This is the front end of a 60 mm servomotor: it bolts the motor to the machine and holds the front bearing. Sizes run rearward from the mounting face.

- Machine side: 60 mm square, pilot 50 h7, four 4.5 mm holes on a 70 mm circle. Leave a 24 mm seat for an optional lip seal.
- Bearing 6002 (32 x 9), front face at 5 mm, fixed both ways by a shoulder and a DIN 472 circlip. It carries 331 N across and, with the preload, up to 83 N along, at about 80 °C.
- A snap ring, 18.5 mm across when sprung over the shaft, must pass to the bearing from the front.
- Stator housing: joint at 9 mm, bore 55 H7, free for 3.7 mm. A 2 mm dowel stands 3 mm proud at (-12.4, 27.7).
- Four M3 pan-head screws, one at (17, 27.5), the rest at quarter turns; heads stay below the mounting face.
- The winding starts at 17 mm inside radius 19.3, and at 12.9 mm outside it.
- 3,000 a year.

Pilot, bearing and housing spigot must share one axis, while the rest only has to be stiff. At 3,000 a year I die-cast it in A380 with 0.5 mm of stock on the seats, and turn those from both sides.

Aluminium outgrows the bearing by 32 x 11e-6 x 60 = 0.02 mm at 80 °C, so the bore is drawn at 31.98 mm. The shoulder opens to 28 mm to touch the outer ring only, and the 19 mm throat lets the snap ring through. The hub round the bearing ends at 16.5 mm, 0.5 mm short of the winding.

The spigot is 3.3 mm high and stops short of the end of its free bore. Four pockets in the pilot and a ribbed room behind it leave a web of 3 mm where they overlap. Cored holes keep the corners from freezing last. The tie screws' heads sit in pockets 4 mm deep, 1.6 mm below the mounting face.

The model, in CadQuery:

```python
"""Flange."""

import math
import cadquery as cq

SIDE = 60  # square, over the corners
BULGE = 1  # each side of flange and housing swells by this
CORNER_R = 4.5
STOCK = 0.5  # on the machined faces of the castings
LEAD_IN = 0.4
SPIGOT_PLAY = 0.03  # off the spigots' diameters
TIE_AT = (17, 27.5)  # one of four tie screws
CORED_AT = (-16.6, 26.4)  # one of four holes that keep the castings' corners from freezing last
CORED_D = 4.2
DOWEL_AT = (-12.4, 27.7)  # clocks flange, housing, shield and frame
DOWEL_SLIP_D = 2.1
DOWEL_SLIP_DEPTH = 3.5
M3_CLEAR = 3.4
FLANGE_T = 9
FLANGE_DRAFT = 2
PILOT_D = 50
PILOT_H = 2.7
PILOT_LEAD = 1
PILOT_LEAD_ANGLE = 30
PILOT_GROOVE_W = 1
PILOT_GROOVE_DEPTH = 0.3
MOUNT_CIRCLE = 70
MOUNT_HOLE_D = 4.5
POCKET_R = (15.2, 22)
POCKET_RIB = 7.5
POCKET_CORNER_R = 2.2
POCKET_FLOOR = 1.5
POCKET_DRAFT = 7
TIE_POCKET_D = 6.6
TIE_POCKET_DEPTH = 4
TIE_POCKET_MOUTH_R = 1.5
RECESS_D = 24  # seat of the optional 15 x 24 lip seal
RECESS_FLOOR = 3.5
THROAT_D = 19
FRONT_BEARING = (15, 32, 9)  # 6002: bore, outside, width
FRONT_BEARING_AT = 5
FRONT_BORE = FRONT_BEARING[1] - 0.02  # N7: aluminium lets go as it warms
SHOULDER_D = 28  # touches the outer ring only
SHOULDER_RELIEF = 0.5
CIRCLIP_AT = FRONT_BEARING_AT + FRONT_BEARING[2]
CIRCLIP_GROOVE_D = 33.7  # DIN 472, 32 x 1.2
CIRCLIP_GROOVE_W = 1.3
FRONT_HUB_R = 18.8
FRONT_HUB_END = 16.5
FRONT_WEB = 4.5  # floor of the room round the hub
FRONT_SPIGOT_H = 3.3
FRONT_SPIGOT_BORE_R = 25.2
RIB_T = 2.4
HOUSING_BORE = 55  # takes the stator and both spigots


def level(z):
    return cq.Workplane("XY", origin=(0, 0, z))


def slope(degrees):
    return math.tan(math.radians(degrees))


def turned(point, degrees):
    x, y = point
    c, s = math.cos(math.radians(degrees)), math.sin(math.radians(degrees))
    return (x * c - y * s, x * s + y * c)


def around(point, count):
    """The point, repeated evenly about the axis."""
    return [turned(point, 360 / count * k) for k in range(count)]


TIE_SCREWS, CORED_HOLES = around(TIE_AT, 4), around(CORED_AT, 4)
MOUNT_HOLES = around(turned((MOUNT_CIRCLE / 2, 0), 45), 4)


def outline(points):
    """A closed outline through (u, v) or (u, v, corner radius). On XZ it is a half section, to be revolved."""
    sketch = cq.Sketch().polygon([p[:2] for p in points + points[:1]])
    for u, v, radius in (p for p in points if len(p) == 3):
        sketch = sketch.reset().vertices(cq.selectors.NearestToPointSelector((u, v, 0))).fillet(radius)
    return cq.Workplane("XZ").placeSketch(sketch.reset())


def bulged_square(z, less=0):
    half = SIDE / 2 - less
    corners, middles = around((half, half), 4), around((0, half + BULGE), 4)
    square = level(z).moveTo(*corners[0])
    for k in range(4):
        square = square.threePointArc(middles[k], corners[(k + 1) % 4])
    wire = square.close().val()
    return wire.fillet2D(CORNER_R - less, wire.Vertices())


def core_pins(places, d, z0, z1, draft=2):
    """Pins of a die, d across at their root z0."""
    length = z0 - z1
    pin = cq.Solid.makeCone(d / 2, d / 2 - length * slope(draft), length, cq.Vector(0, 0, 0), cq.Vector(0, 0, -1))
    return level(z0).pushPoints(places).eachpoint(lambda loc: pin.moved(loc), True)


PILOT_LEAD_R = PILOT_D / 2 - PILOT_LEAD * slope(PILOT_LEAD_ANGLE)
FRONT_SPIGOT_R = (HOUSING_BORE - SPIGOT_PLAY) / 2
FRONT_SPIGOT_END = FLANGE_T + FRONT_SPIGOT_H
FLANGE_FRONT = [(PILOT_LEAD_R, -PILOT_H), (PILOT_D / 2, PILOT_LEAD - PILOT_H), (PILOT_D / 2, 0)]
FLANGE_RECESS = [(RECESS_D / 2 + LEAD_IN, -PILOT_H), (RECESS_D / 2, LEAD_IN - PILOT_H), (RECESS_D / 2, RECESS_FLOOR)]
FLANGE_SPIGOT = [(FRONT_SPIGOT_R - 0.3, FRONT_SPIGOT_END), (FRONT_SPIGOT_R, FRONT_SPIGOT_END - 0.3), (FRONT_SPIGOT_R, FLANGE_T)]
FLANGE_BORE = [(FRONT_BORE / 2 + LEAD_IN, FRONT_HUB_END), (FRONT_BORE / 2, FRONT_HUB_END - LEAD_IN), (FRONT_BORE / 2, FRONT_BEARING_AT),
               (SHOULDER_D / 2, FRONT_BEARING_AT), (SHOULDER_D / 2, FRONT_BEARING_AT - SHOULDER_RELIEF), (THROAT_D / 2, FRONT_BEARING_AT - SHOULDER_RELIEF),
               (THROAT_D / 2, RECESS_FLOOR - 1)]


def flange_rear_core():
    """What the moving die half forms: the bearing's bore, the ribbed room round the hub, and the cored holes."""
    top = FRONT_HUB_END + 2
    room = outline([(FRONT_HUB_R + 0.4, FRONT_WEB, 1.2), (FRONT_SPIGOT_BORE_R - 0.5, FRONT_WEB, 1.2), (FRONT_SPIGOT_BORE_R + 0.4, top), (FRONT_HUB_R - 0.3, top)]).revolve()
    ribs = (
        level(FRONT_WEB - 1)
        .polarArray(FRONT_HUB_R + 3, 45, 360, 4)
        .rect(10, RIB_T + 0.6)
        .extrude(FLANGE_T - FRONT_WEB + 1, taper=3)
    )
    bore_r, throat_r, floor = FRONT_BEARING[1] / 2 - STOCK, THROAT_D / 2 - STOCK, FRONT_BEARING_AT + STOCK / 2
    bore = outline([(0, RECESS_FLOOR - STOCK), (throat_r - 0.1, RECESS_FLOOR - STOCK), (throat_r + 0.1, floor - SHOULDER_RELIEF), (SHOULDER_D / 2 - 1, floor - SHOULDER_RELIEF),
                    (SHOULDER_D / 2 - STOCK, floor), (bore_r - 0.3, floor, 0.8), (bore_r + 0.3, top), (0, top)]).revolve()
    joint = FLANGE_T + STOCK
    return (
        room.cut(ribs)
        .union(bore)
        .union(core_pins(MOUNT_HOLES, MOUNT_HOLE_D - 0.4, joint, -STOCK))
        .union(core_pins(TIE_SCREWS, M3_CLEAR - 0.4, joint, TIE_POCKET_DEPTH))
        .union(core_pins(CORED_HOLES, CORED_D, joint, POCKET_FLOOR, 3))
    )


def tie_pocket_section(z):
    """The pocket for a tie screw's head; its edges roll over into the bulged side."""
    draft = z * slope(3)
    x, y = TIE_AT
    r = (TIE_POCKET_D + 0.3) / 2 - draft
    side = SIDE / 2 + BULGE / 2 + draft
    tilt = slope(2)
    wire = (
        level(z)
        .moveTo(x - r, y)
        .threePointArc((x, y - r), (x + r, y))
        .lineTo(x + r, side - r * tilt)
        .lineTo(x + TIE_POCKET_D, side - TIE_POCKET_D * tilt)
        .lineTo(x + TIE_POCKET_D, side + TIE_POCKET_D)
        .lineTo(x - TIE_POCKET_D, side + TIE_POCKET_D)
        .lineTo(x - TIE_POCKET_D, side + TIE_POCKET_D * tilt)
        .lineTo(x - r, side + r * tilt)
        .close()
        .val()
    )
    mouth = cq.Vector(x, side, z)
    corners = sorted(wire.Vertices(), key=lambda v: (v.Center() - mouth).Length)[:2]
    return wire.fillet2D(TIE_POCKET_MOUTH_R, corners)


def flange_casting():
    grow = slope(POCKET_DRAFT)
    sector = (
        cq.Sketch()
        .circle(POCKET_R[1] + grow)
        .circle(POCKET_R[0] - grow, mode="s")
        .push([(0, (POCKET_RIB / 2 - grow + PILOT_D / 2) * math.sqrt(2))])
        .rect(PILOT_D, PILOT_D, angle=45, mode="i")
        .reset()
        .vertices()
        .fillet(POCKET_CORNER_R)
        .reset()
    )
    pocket = (
        level(-PILOT_H - 1)
        .placeSketch(sector)
        .extrude(PILOT_H + 1 + POCKET_FLOOR, taper=POCKET_DRAFT)
        .faces(">Z")
        .edges()
        .fillet(0.8)
    )
    tie_pocket = cq.Workplane(obj=cq.Solid.makeLoft([tie_pocket_section(-1), tie_pocket_section(TIE_POCKET_DEPTH)], True))

    plate = cq.Solid.makeLoft([bulged_square(FLANGE_T + STOCK), bulged_square(-STOCK, (FLANGE_T + 2 * STOCK) * slope(FLANGE_DRAFT))], True)
    pilot_r, spigot_r = PILOT_D / 2 + STOCK, FRONT_SPIGOT_R + STOCK
    hub = outline([(0, -PILOT_H - STOCK), (pilot_r - 0.1, -PILOT_H - STOCK), (pilot_r + 0.1, 0), (spigot_r + 0.1, FLANGE_T), (spigot_r - 0.1, FRONT_SPIGOT_END + STOCK),
                   (FRONT_HUB_R + 2, FRONT_SPIGOT_END + STOCK), (FRONT_HUB_R + 2, FRONT_HUB_END + STOCK), (0, FRONT_HUB_END + STOCK)]).revolve()
    recess_r = RECESS_D / 2 - STOCK
    recess = outline([(0, -PILOT_H - 1), (recess_r + 0.2, -PILOT_H - 1), (recess_r - 0.2, RECESS_FLOOR - STOCK, 0.8), (0, RECESS_FLOOR - STOCK)]).revolve()
    casting = cq.Workplane(obj=plate).union(hub).cut(flange_rear_core()).cut(recess)
    for k in range(4):
        for tool in (pocket, tie_pocket):
            casting = casting.cut(tool.rotate((0, 0, 0), (0, 0, 1), 90 * k))
    return casting


def make_flange():
    front = outline([(0, -9), (0, RECESS_FLOOR), *FLANGE_RECESS[::-1], *FLANGE_FRONT, (SIDE, 0), (SIDE, -9)]).revolve()
    rear = outline([(0, 30), (0, RECESS_FLOOR - 1), *FLANGE_BORE[::-1], (FRONT_HUB_R + 2, FRONT_HUB_END), (FRONT_HUB_R + 2, FRONT_SPIGOT_END), *FLANGE_SPIGOT,
                    (SIDE, FLANGE_T), (SIDE, 30)]).revolve()
    circlip_groove = level(CIRCLIP_AT).circle(CIRCLIP_GROOVE_D / 2).extrude(CIRCLIP_GROOVE_W)
    # keeps the machine's edge out of the pilot's root
    pilot_groove = level(0).circle(PILOT_D / 2 + PILOT_GROOVE_W).circle(PILOT_D / 2).extrude(PILOT_GROOVE_DEPTH)
    # with the drill's point
    dowel_hole = outline([(0, 0), (DOWEL_SLIP_D / 2, 0), (DOWEL_SLIP_D / 2, -DOWEL_SLIP_DEPTH),
                          (0, -DOWEL_SLIP_DEPTH - DOWEL_SLIP_D / 2 * slope(20))]).revolve()
    return (
        flange_casting()
        .cut(front)
        .cut(rear)
        .cut(circlip_groove)
        .cut(pilot_groove)
        .cut(dowel_hole.translate((*DOWEL_AT, FLANGE_T)))
        .copyWorkplane(level(FLANGE_T))
        .pushPoints(MOUNT_HOLES)
        .hole(MOUNT_HOLE_D)
        .pushPoints(TIE_SCREWS)
        .hole(M3_CLEAR)
    )


result = make_flange()
```
